This part forms the floor and both sides of an open cable trough, and ties six straight lengthwise steel wires into one rigid frame.

- The lengthwise wires are 4 mm thick and lie outside the part. Measured from the middle of the trough's underside, their finished axes are 25 mm to each side at 2 mm height, and 50 mm to each side at 23 and 58 mm.
- Every joint is rigid, permanent and conducts earth current.
- Cables need a clear space at least 85 mm wide and 50 mm high, with nothing sharp in it. Nothing may rise above 65 mm.
- Worst load, at a trough end: 40 N down at the axes of the lengthwise wires on each side, held up at the two floor wires. Keep a factor of 1.5 against yield.
- The same part in the next trough sits 11 mm away, centre to centre. A 6.5 mm bolt neck passes between them.
- Indoors, some condensation.
- 500,000 a year.

A single wire bent into a U touches all six neighbours and, below its tips, shows the cables only its round flank. I use 4 mm S355 wire, straightened from coil, bent twice in one plane and cropped, so it needs no die.

The joints are resistance welds, which sink the wires 0.8 mm into each other. To bring the neighbours to their places, the leg axes are therefore 93.6 mm apart, and the tips end 54.8 mm above the bottom's axis, flush with the top wires. That leaves 89.6 × 52.8 mm for cables.

The floor weld seat is the worst-loaded section, 3.2 mm deep with a modulus of about 4.4 mm³: 40 × 25 / 4.4 = 227 MPa, a factor of 1.56. Wire of 3 mm, sunk in proportion, would go past yield. The inside bend radius is 2 mm, which needs ductile wire, and all welds stay clear of the bends. The flash stays on the outer half. Zinc plating follows welding, so it covers the weld marks and the cropped tips.

The model, in OpenSCAD:

```openscad
// Cross wire. The same U as welded: each line wire has sunk into it and raised a collar of flash.

$fn = 96;

WIRE = 4;               // all wires; their ends are cropped square
WIDTH = 100;            // nominal: between the centres of the top wires, as welded
HEIGHT = 60;            // underside of the floor wires to the tips of the legs, as welded
FLOOR_PITCH = 50;
SIDE_PITCH = 35;        // top wire to side wire
INSIDE_RADIUS = 2;      // bends of the cross wire
SET_DOWN = 0.8;         // welding sinks crossing wires into each other by a fifth of their diameter
FLASH = 4.5;            // across the collar of metal that this squeezes out round a weld
BEND_RADIUS = INSIDE_RADIUS + WIRE / 2;
LAYER = WIRE - SET_DOWN;    // between the axes of two welded wires
FLOOR_Z = WIRE / 2;
CROSS_Z = FLOOR_Z + LAYER;
SPAN = WIDTH - 2 * LAYER;   // between the centres of the legs
LEG = HEIGHT - CROSS_Z;
TOP_Z = HEIGHT - WIRE / 2;  // top wires are flush with the tips of the legs
SIDE_Z = TOP_Z - SIDE_PITCH;
LINE_ROWS = [[FLOOR_PITCH, FLOOR_Z], [WIDTH, SIDE_Z], [WIDTH, TOP_Z]];
WELD_ROWS = [[FLOOR_PITCH, FLOOR_Z + LAYER / 2], [WIDTH - LAYER, SIDE_Z], [WIDTH - LAYER, TOP_Z]];
eps = 0.01;

// Children at both ends of each row, given as [distance apart, height above the floor]
module at_rows(rows) {
    for (row = rows, side = [-1, 1])
        translate([side * row[0] / 2, 0, row[1] - CROSS_Z])
            children();
}

// The U that the cables lie in, as bent; origin on the wire's axis, in the middle of its bottom.
// The legs run eps long, to be trimmed at their tips.
module cross_blank() {
    rotate([0, 90, 0])
        cylinder(d = WIRE, h = SPAN - 2 * BEND_RADIUS + 2 * eps, center = true);
    for (side = [0, 1])
        mirror([side, 0, 0]) {
            translate([SPAN / 2 - BEND_RADIUS, 0, BEND_RADIUS])
                rotate([90, 0, 0])
                    rotate([0, 0, -90])
                        rotate_extrude(angle = 90)
                            translate([BEND_RADIUS, 0])
                                circle(d = WIRE);
            translate([SPAN / 2, 0, BEND_RADIUS - eps])
                cylinder(d = WIRE, h = LEG - BEND_RADIUS + 2 * eps);
        }
}

module flash() {
    at_rows(WELD_ROWS)
        sphere(d = FLASH);
}

module above_tips() {
    translate([-WIDTH, -WIDTH / 2, LEG])
        cube([2 * WIDTH, WIDTH, FLASH]);
}

// Both wires give in a weld; here the cross wire takes all the set-down
module line_wires() {
    at_rows(LINE_ROWS)
        rotate([90, 0, 0])
            cylinder(d = WIRE, h = 2 * FLASH, center = true);
}

difference() {
    union() {
        cross_blank();
        flash();
    }
    above_tips();
    line_wires();
}
```
